- Neighbours: two back covers on a lifting suit's pack, whose inner edges stand 28 mm apart. This piece closes the strip between them.
- Datum: the metal back plate's rear face, at the middle of its lower edge. The plate is 320 mm high.
- Fixings on offer: M4 nuts in the plate at 110 and 280 mm up, on the middle line. Screws are M4 × 6 with button heads, driven from behind.
- Six leads cross from one cover to the other, centred 228 mm up. The bundle is 13 mm high and lies up to 11.5 mm off the plate. Each cover has its own lead seal.
- The strip itself may get wet, but must not hold water.
- Loads: knocks, and a wearer leaning on a wall.
- Quantity: 150 a year.

A deep, narrow trough with screw wells would need a mould with long cores. At 150 a year it is sintered in PA12 instead, then painted.

The cover is 27.2 mm wide, 0.4 mm clear of each neighbour, and runs the plate's full 320 mm. It stands 39 mm high with sloped, rounded ends. The walls are 1.4 mm thick, and the two wells prop the top against the plate when someone leans on it.

Each well is 9 mm wide, for the button head and its key. It ends in a 3 mm floor that rests on the plate, so the short M4 × 6 reaches its nut.

A passage 16 mm high and 13 mm deep goes through both side walls, 228 mm up, and clears the leads by 1.5 mm. There is no gasket, as the leads are sealed at the covers. Water leaves by a slot of 8 × 3 mm at the foot.

CAD program (OpenSCAD, mm):

```openscad
// Spine cover. y runs up from the plate's lower edge, z to the rear. z = 0 is the front face of the 1 mm plate, so the cover begins at z = 1, on the rear face.

$fn = 96;

FOAM_GAP = 2;
PACK_T = 1;
PACK_HEAD = [126, 320];
PACK_SPINE = 14;
PACK_WALL = 1.4;
PACK_RIM = PACK_T + FOAM_GAP;
SPINE_H = 40;
WELL_D = 9;
WELL_FLOOR = 3;
SPINE_SCREWS = [[0, 110], [0, 280]];
CABLE_SEAL = [8, 22, 14];
CABLE_SEAL_AT = [21, 228];  // where the leads cross the spine
CLEAR = 4.5;  // M4

function unit(v) = v / norm(v);

// The arc that rounds corner p, between its neighbours a and b, counterclockwise.
function arc(a, p, b, radius) =
    let (
        u = unit(a - p),
        v = unit(b - p),
        half = acos(u * v) / 2,
        centre = p + unit(u + v) * radius / sin(half),
        from = p + u * radius / tan(half) - centre,
        start = atan2(from[1], from[0]),
        turn = 180 - 2 * half,
        steps = ceil($fn * turn / 360)
    )
    [for (i = [0:steps]) centre + radius * [cos(start + turn * i / steps), sin(start + turn * i / steps)]];

function xy(p) = [p[0], p[1]];

// The face inside corners [x, y, radius], counterclockwise.
module rounded(points) {
    n = len(points);
    polygon([
        for (i = [0:n - 1])
            let (p = points[i])
            each len(p) > 2
                ? arc(xy(points[(i + n - 1) % n]), xy(p), xy(points[(i + 1) % n]), p[2])
                : [p]
    ]);
}

module post(x, y, d, z0, z1) {
    translate([x, y, z0]) cylinder(d = d, h = z1 - z0);
}

// What stands round the screw wells.
module well_walls(places) {
    for (p = places) post(p[0], p[1], WELL_D + 2 * PACK_WALL, 0, 80);
}

// What is taken out of the screw wells.
module well_holes(places) {
    for (p = places) {
        post(p[0], p[1], WELL_D, PACK_T + WELL_FLOOR, 80);
        post(p[0], p[1], CLEAR, 0, 80);
    }
}

module slab(width, y0, y1, z0, z1) {
    translate([-width / 2, y0, z0]) cube([width, y1 - y0, z1 - z0]);
}

module cable_way() {
    reach = (CABLE_SEAL[1] - 6) / 2;
    slab(2 * CABLE_SEAL_AT[0] + 20, CABLE_SEAL_AT[1] - reach, CABLE_SEAL_AT[1] + reach,
         0, PACK_RIM + CABLE_SEAL[2] - 3);
}

module spine_body(wall) {
    length = PACK_HEAD[1] - wall;
    top = SPINE_H - wall;
    rotate([90, 0, 90])
        linear_extrude(height = 2 * (PACK_SPINE - 0.4 - wall), center = true)
            rounded([
                [wall, PACK_T - wall],
                [length, PACK_T - wall],
                [length - 10, top, 25 - wall],
                [wall + 8, top, 20 - wall]
            ]);
}

difference() {
    spine_body(0);
    difference() {
        spine_body(PACK_WALL);
        well_walls(SPINE_SCREWS);
    }
    well_holes(SPINE_SCREWS);
    cable_way();
    slab(8, -1, 5, 0, PACK_T + 3);  // it drains at its foot
}
```
